- Shell and frame of a mains bobbin winder, unearthed; 20,000 a year.
- Datum: centre of the table face; x right, y back, z up.
- Motor hangs at (-46.6, 11.2), face z 62.6: can 35.8 x 50, spigot 13 x 4, M3 holes 25 apart along x. Its 12.5 mm spindle reaches down to z 68.2.
- Tension stud at (69, -26.2): M5, 5.2 square neck turned 55°, seat z 79.2, washer z 56.6; 100 N sideways at z 103.
- On top (z 74): sensor, M3 at (-74.8, 32), (-18.4, 32), leads at y 20.5; blade (z 74.8), 2.9 screws at (-70, -19.6), (-70.5, -13.8); 16 mm button at (-14, -30).
- Board, z 62.6: screws at x 4.5/57.5, y -30.5/34.5.
- Front: rocker 27.6 x 10.8, x 58, z 13. Rear: cord bush 11 x 9.8, x 62, z 32.
- Floor plate 166.7 x 88.7 x 2.5 inside; 26 mm ears at y ±24.2; screws at z 58: (-62, ±35), (74.5, -6), (74.5, 35).

Live parts without an earth call for an insulating, flame-retardant shell, so this is ABS V0. At 20,000 a year it is injection moulded, open below, with 2.4 mm walls and 0.6° of side draft. Only the rocker and cord openings need slides.

The cavity is 167.2 × 89.2 mm, which leaves 0.25 mm round the floor plate and makes the outside 172 × 94 mm.

The motor bears on a ring under a shallow recess. A 13.1 mm register centres its spigot, and the M3 screws sit in cups with 2.4 mm floors. A 15.6 mm opening clears the spindle by about 1.5 mm.

The stud's boss is 22.6 mm long, so a 100 N pull 24 mm above it presses with about 200 N at its top and 100 N at its lower end. Two 1.5 mm webs tie it to the right and front walls. A 5.4 mm square socket keeps the stud from turning.

The other bosses are at most 13.6 mm long, so the mould's core releases them easily.

CAD program (FreeCAD, mm):

```python
"""Housing."""

import math

import FreeCAD as App
import Part
from FreeCAD import Vector

LENGTH, DEPTH, HEIGHT = 172, 94, 74
CORNER_R, EDGE_R, SIDE_DRAFT = 6.5, 3, 0.6
WALL, DRAFT, ROOT_R = 2.4, 1, 0.6
CEILING = HEIGHT - WALL
BOSS_D, PILOT_D, SCREW_HOLE = 6.4, 2.4, 3.4  # for 2.9 mm thread-forming screws
BASE_T, BASE_GAP = 2.5, 0.25
EAR_Y = 24.2
EAR_W = 26
TOWERS = [(-62, -35), (-62, 35), (74.5, -6), (74.5, 35)]  # clear of the rocker and the tensioner
TOWER_TOP = 58
SPIGOT_D = 13
MOTOR_PITCH = 25
SPINDLE_AT, RECESS_D, RECESS_DEPTH, OPENING_D, CUP_BORE = (-46.6, 11.2), 39, 2.4, 15.6, 6.2
MOTOR_SCREWS = [(SPINDLE_AT[0] + side * MOTOR_PITCH / 2, SPINDLE_AT[1]) for side in (-1, 1)]
CUP_WALL, CUP_H, RING_D, RING_WALL = 1.4, 9, 35, 1.6
REGISTER_D, REGISTER_H = SPIGOT_D + 0.1, 3  # centres the motor
RECESS_SLOPE = 10
RECESS_Z = HEIGHT - RECESS_DEPTH
MOTOR_Z = RECESS_Z - CUP_H
FORK_Y = 32
FORK_PITCH = 56.4
LEAD_Y = 20.5
LEAD_HOLE = 6
INSERT_HOLE, INSERT_BOSS_D, INSERT_BOSS_Z = 4, 8, CEILING - 4  # for M3 heat-set inserts
BLOCKS = [side * FORK_PITCH / 2 for side in (-1, 1)]
FORK_SCREWS = [(SPINDLE_AT[0] + x, FORK_Y) for x in BLOCKS]
CUTTER_AT = (-70, -19.6)
CUTTER_TURN = -12
CUTTER_PAD = 0.8
CUTTER_BOSS_H = 6.5
CUTTER_HOLES = [(0, 0), (-1.7, 5.6)]
STUD_AT = (69, -26.2)
STUD_BOSS_D, STUD_BOSS_H, STUD_BOSS_Z, WEB_T = 11, 5.2, CEILING - 15, 1.5
STUD_HOLE = 5.3
NECK_W = 5.2
NECK_PLAY = 0.1
GUIDE_TURN = 55
GUIDE_Z = HEIGHT + STUD_BOSS_H
BUTTON_AT = (-14, -30)
BUTTON_HOLE = 16.2
ROCKER_X = 58
ROCKER_Z = 13
ROCKER_CUT = (27.6, 10.8)
BOARD_AT = (31, 2)
BOARD_POST = 9
BOARD_HOLES = [(x, y) for x in (-26.5, 26.5) for y in (-32.5, 32.5)]
BOARD_Z = CEILING - BOARD_POST
CORD_X = 62
CORD_Z = 32
RELIEF_D = 11
RELIEF_FLATS = 9.8


def rings(part, z, diameter):
    """The part's circular edges of that diameter at that height."""
    return [e for e in part.Edges if isinstance(e.Curve, Part.Circle)
            and abs(e.Curve.Radius - diameter / 2) + abs(e.Curve.Center.z - z) < 0.01]


def drafted_round(place, diameter, z, end, draft):
    """A round that has the diameter at z and narrows by the draft towards its end."""
    height = abs(end - z)
    radius = diameter / 2
    return Part.makeCone(radius, radius - height * math.tan(math.radians(draft)), height,
                         Vector(place[0], place[1], z), Vector(0, 0, 1 if end > z else -1))


def rounded_rectangle(length, depth, radius, z):
    """A centred outline with round corners."""
    x, y = length / 2 - radius, depth / 2 - radius
    corners = [(x, y, 0), (-x, y, 90), (-x, -y, 180), (x, -y, 270)]
    arcs = [Part.makeCircle(radius, Vector(cx, cy, z), Vector(0, 0, 1), start, start + 90) for cx, cy, start in corners]
    edges = []
    for i, arc in enumerate(arcs):
        edges += [Part.makeLine(arcs[i - 1].Vertexes[-1].Point, arc.Vertexes[0].Point), arc]
    return Part.Wire(edges)


def drafted_block(length, depth, radius, height, draft):
    """A block with round corners that narrows by the draft from z = 0 to the height."""
    inset = abs(height) * math.tan(math.radians(draft))
    return Part.makeLoft([rounded_rectangle(length, depth, radius, 0),
                          rounded_rectangle(length - 2 * inset, depth - 2 * inset, radius - inset, height)], True, True)


def housing_form(inset=0):
    """The housing as a solid block, or with an inset its hollow."""
    height = HEIGHT - inset
    block = drafted_block(LENGTH - 2 * inset, DEPTH - 2 * inset, CORNER_R - inset, height, SIDE_DRAFT)
    top = [e for e in block.Edges if e.CenterOfMass.z > height - 0.01]
    return block.makeFillet(max(EDGE_R - inset, 1), top)


CUTTER_PLACE = App.Placement(Vector(CUTTER_AT[0], CUTTER_AT[1], 0), App.Rotation(Vector(0, 0, 1), CUTTER_TURN))
CUTTER_SCREWS = [CUTTER_PLACE.multVec(Vector(x, y, 0)) for x, y in CUTTER_HOLES]
BOARD_SCREWS = [(BOARD_AT[0] + x, BOARD_AT[1] + y) for x, y in BOARD_HOLES]


def cutter_pad(width, z, height):
    """The oblong round the cutter's two screws."""
    start, end = [p + Vector(0, 0, z) for p in CUTTER_SCREWS]
    along = (end - start).normalize() * (width / 2)
    across = Vector(-along.y, along.x, 0)
    outline = Part.Wire([
        Part.LineSegment(start + across, end + across).toShape(),
        Part.Arc(end + across, end + along, end - across).toShape(),
        Part.LineSegment(end - across, start - across).toShape(),
        Part.Arc(start - across, start - along, start + across).toShape(),
    ])
    return Part.Face(outline).extrude(Vector(0, 0, height))


def wall_openings(reach=WALL + 1):
    """The rocker's opening in the front wall and the cord's in the rear wall."""
    width, height = ROCKER_CUT
    rocker = Part.makeBox(width, 2 * reach, height,
                          Vector(ROCKER_X - width / 2, -DEPTH / 2 - reach, ROCKER_Z - height / 2))
    play = 0.1
    flats = RELIEF_FLATS + 2 * play
    cord = Part.makeCylinder(RELIEF_D / 2 + play, 2 * reach, Vector(CORD_X, DEPTH / 2 - reach, CORD_Z), Vector(0, 1, 0))
    cord = cord.common(Part.makeBox(2 * RELIEF_D, 2 * reach, flats,
                                    Vector(CORD_X - RELIEF_D, DEPTH / 2 - reach, CORD_Z - flats / 2)))
    return [rocker, cord]


part = housing_form().cut(housing_form(WALL))

# Motor seat: the recess, and under it two cups, a ring that the motor bears on and a register for its spigot
seat_z = RECESS_Z - WALL
seat = drafted_round(SPINDLE_AT, RECESS_D + 2 * WALL, CEILING, CEILING - RECESS_DEPTH, DRAFT)
ring = drafted_round(SPINDLE_AT, RING_D, seat_z, MOTOR_Z, DRAFT)
ring = ring.cut(drafted_round(SPINDLE_AT, RING_D - 2 * RING_WALL, seat_z, MOTOR_Z, -DRAFT))
cups = [drafted_round(SPINDLE_AT, OPENING_D + 2 * CUP_WALL, seat_z, MOTOR_Z, DRAFT)]
cups += [drafted_round(p, CUP_BORE + 2 * CUP_WALL, seat_z, MOTOR_Z, DRAFT) for p in MOTOR_SCREWS]
part = part.fuse([seat, ring.fuse(cups).removeSplitter()]).removeSplitter()
part = part.cut(drafted_round(SPINDLE_AT, RECESS_D, HEIGHT, RECESS_Z, RECESS_SLOPE))
bores = [drafted_round(p, CUP_BORE, RECESS_Z, MOTOR_Z + WALL, DRAFT) for p in MOTOR_SCREWS]
bores.append(drafted_round(SPINDLE_AT, OPENING_D, RECESS_Z, MOTOR_Z + REGISTER_H, DRAFT))
part = part.cut(bores)

# Seats for the tensioner and the cutter
part = part.fuse([drafted_round(STUD_AT, STUD_BOSS_D, HEIGHT, GUIDE_Z, DRAFT),
                  cutter_pad(BOSS_D, HEIGHT, CUTTER_PAD)]).removeSplitter()

# Bosses under the top
part = part.fuse(cutter_pad(BOSS_D, CEILING, -CUTTER_BOSS_H)).removeSplitter()
for places, diameter, end in ((TOWERS, BOSS_D, TOWER_TOP), (BOARD_SCREWS, BOSS_D, BOARD_Z),
                              (FORK_SCREWS, INSERT_BOSS_D, INSERT_BOSS_Z), ([STUD_AT], STUD_BOSS_D, STUD_BOSS_Z)):
    part = part.fuse([drafted_round(p, diameter, CEILING, end, DRAFT) for p in places]).removeSplitter()
    part = part.makeFillet(ROOT_R, rings(part, CEILING, diameter))
for places, end in ((TOWERS, TOWER_TOP), (BOARD_SCREWS, BOARD_Z)):
    part = part.cut([drafted_round(p, PILOT_D, end, CEILING, SIDE_DRAFT) for p in places])

# Webs that tie the tensioner's boss to the right and front walls, its bore, and the socket for the stud's neck
webs = []
for turn, reach in ((0, LENGTH / 2 - STUD_AT[0]), (-90, DEPTH / 2 + STUD_AT[1])):
    sections = []
    for z in (CEILING, STUD_BOSS_Z):
        inset = (CEILING - z) * math.tan(math.radians(SIDE_DRAFT))
        x1, x2, y = inset, reach - WALL / 2 - inset, WEB_T / 2 - inset
        sections.append(Part.makePolygon([Vector(x1, -y, z), Vector(x2, -y, z), Vector(x2, y, z),
                                          Vector(x1, y, z), Vector(x1, -y, z)]))
    web = Part.makeLoft(sections, True, True)
    web.Placement = App.Placement(Vector(STUD_AT[0], STUD_AT[1], 0), App.Rotation(Vector(0, 0, 1), turn))
    webs.append(web)
part = part.fuse(webs).removeSplitter()
part = part.cut(drafted_round(STUD_AT, STUD_HOLE, CEILING, STUD_BOSS_Z, -SIDE_DRAFT))
neck_w = NECK_W + 2 * NECK_PLAY
neck = drafted_block(neck_w, neck_w, ROOT_R, CEILING - GUIDE_Z, DRAFT / 2)
neck.Placement = App.Placement(Vector(STUD_AT[0], STUD_AT[1], GUIDE_Z), App.Rotation(Vector(0, 0, 1), GUIDE_TURN))
part = part.cut(neck)

# Holes through the top
holes = []
for places, diameter in (([SPINDLE_AT], REGISTER_D), (MOTOR_SCREWS, SCREW_HOLE), (FORK_SCREWS, INSERT_HOLE),
                         ([(x, LEAD_Y) for x, _ in FORK_SCREWS], LEAD_HOLE),
                         ([(p.x, p.y) for p in CUTTER_SCREWS], PILOT_D), ([BUTTON_AT], BUTTON_HOLE)):
    holes += [Part.makeCylinder(diameter / 2, GUIDE_Z - MOTOR_Z, Vector(x, y, MOTOR_Z)) for x, y in places]
part = part.cut(holes)

# Openings in the walls: rocker, cord, and notches for the ears
notch_w = EAR_W + 2 * BASE_GAP
notches = [Part.makeBox(LENGTH + 2, notch_w, BASE_T + BASE_GAP, Vector(-LENGTH / 2 - 1, y - notch_w / 2, 0))
           for y in (-EAR_Y, EAR_Y)]
part = part.cut(wall_openings() + notches)

result = part.removeSplitter()
Part.show(result)
```
